This is the upright link of a camera bracket. It swings through 90° to set the camera's elevation, and a shelf slides along it to set the height. Five per stand, 500 a year.

The origin is the pivot. Behind the link is a round face, 44 mm in diameter, with an M8 clamping screw at its centre. A 6 mm pin stands 5 mm proud of that face, 16.5 mm from the pivot and 45° below the horizontal on the object's side. It must stop the swing at upright and at 90° toward the object.

The shelf's carrier has a key 14.6 mm wide, 30 mm long and 5 mm deep. The key's centre travels from 35 to 95 mm below the pivot, and a nut 24 mm square clamps it from behind.

A loop of 3 mm wire is welded into the link's front, 125 mm above the pivot; its legs are 43 mm apart.

Camera and head weigh 25 N, 133 mm out from the link's front. Hands touch it daily, and the camera must not visibly nod.

Stiffness decides the material. The camera's weight bends the link with 25 N × 136 mm = 3.4 N m. Beside the slot 35 mm of width remains, and at 6 mm thick that is only 16 MPa. Over the 93 mm below the clamped face the camera nods by 0.15° in steel; in aluminium it would be nearly three times that. Stainless 304 also needs no paint, which the sliding key and nut would wear off.

The shape is flat, so it is laser-cut, and only the small round holes are drilled. The laser leaves sharp edges, and hands touch them daily, so the outline, the slots and the eye get a 0.5 mm chamfer on both faces. The lower slot is 15 mm wide and 90 mm long: 60 mm of travel plus the key. An arc slot, 6.6 mm wide, runs over the pin to stop the swing at both ends. It leaves the 6 mm pin 0.3 mm of play at each end, which is 1° at 16.5 mm from the pivot, so a centre line of 90° would stop the link 1° late each way. The centre line is therefore 88° long, 44° to each side of the horizontal, and with the play the link swings 90°. The 6 mm thickness also keeps the 5 mm pin and key below the far face.

Above the pivot are a second slot, a 20 mm eye and two holes for a wire loop.

CAD program (FreeCAD, mm):

```python
"""Tongue."""

import math

import FreeCAD as App
import Part
from FreeCAD import Vector

CLEAR = {2.5: 2.9, 3: 3.4, 4: 4.5, 5: 5.5, 6: 6.6, 8: 8.2, 12: 13.5, 14: 15.5, 16: 17.5}  # clearance holes
WIRE_HOLE = 3.1
DOWEL_R = 16.5
ARC_SLOT_W = 6.6
TONGUE_W, TONGUE_T, TONGUE_TOP, TONGUE_BOTTOM = 50, 6, 150, 122
TONGUE_EYE, TONGUE_SLOT_W, UPPER_SLOT = 20, 15, (25, 79)
STOP_LOOP_SPAN = 43
EDGE = 0.5  # chamfer of the laser-cut edges
SHELF_TRAVEL = (-115, -55)  # height of the shelf's top on the tongue
KEY = (14.6, 30)
KEY_Y = 20
LOWER_SLOT = (SHELF_TRAVEL[0] + KEY_Y - KEY[1] / 2, SHELF_TRAVEL[1] + KEY_Y + KEY[1] / 2)
EYE_Y = TONGUE_TOP - TONGUE_W / 2


def plate(edges):
    return Part.Face(Part.Wire(edges)).extrude(Vector(0, 0, TONGUE_T))


def slot(start, end, width):
    """Upright slot from y = start to y = end."""
    r = width / 2
    a, b = Vector(r, start + r, 0), Vector(r, end - r, 0)
    c, d = Vector(-r, end - r, 0), Vector(-r, start + r, 0)
    return plate([
        Part.LineSegment(a, b).toShape(),
        Part.Arc(b, Vector(0, end, 0), c).toShape(),
        Part.LineSegment(c, d).toShape(),
        Part.Arc(d, Vector(0, start, 0), a).toShape(),
    ])


def arc_slot(radius, half_angle, width):
    """Slot along an arc about the origin, with round ends."""
    t = math.radians(half_angle)
    r = width / 2
    inner, outer = radius - r, radius + r
    a = Vector(outer * math.cos(t), -outer * math.sin(t), 0)
    b = Vector(outer * math.cos(t), outer * math.sin(t), 0)
    c = Vector(inner * math.cos(t), inner * math.sin(t), 0)
    d = Vector(inner * math.cos(t), -inner * math.sin(t), 0)
    tip_x = radius * math.cos(t) - r * math.sin(t)
    tip_y = radius * math.sin(t) + r * math.cos(t)
    return plate([
        Part.Arc(a, Vector(outer, 0, 0), b).toShape(),
        Part.Arc(b, Vector(tip_x, tip_y, 0), c).toShape(),
        Part.Arc(c, Vector(inner, 0, 0), d).toShape(),
        Part.Arc(d, Vector(tip_x, -tip_y, 0), a).toShape(),
    ])


def hole(diameter, x, y):
    return Part.makeCylinder(diameter / 2, TONGUE_T + 2, Vector(x, y, -1))


tongue = slot(-TONGUE_BOTTOM, TONGUE_TOP, TONGUE_W)
for start, end in (UPPER_SLOT, LOWER_SLOT):
    tongue = tongue.cut(slot(start, end, TONGUE_SLOT_W))
tongue = tongue.cut(arc_slot(DOWEL_R, 44, ARC_SLOT_W))  # the pin's play adds 1 degree at each end
tongue = tongue.cut(hole(TONGUE_EYE, 0, EYE_Y))

rims = [e for e in tongue.Edges if abs(e.CenterOfMass.z - TONGUE_T / 2) > TONGUE_T / 2 - 0.01]
tongue = tongue.makeChamfer(EDGE, rims)  # before the small holes are drilled
tongue = tongue.cut(hole(CLEAR[8], 0, 0))
for x in (-STOP_LOOP_SPAN / 2, STOP_LOOP_SPAN / 2):
    tongue = tongue.cut(hole(WIRE_HOLE, x, EYE_Y))

result = tongue
Part.show(result)
```
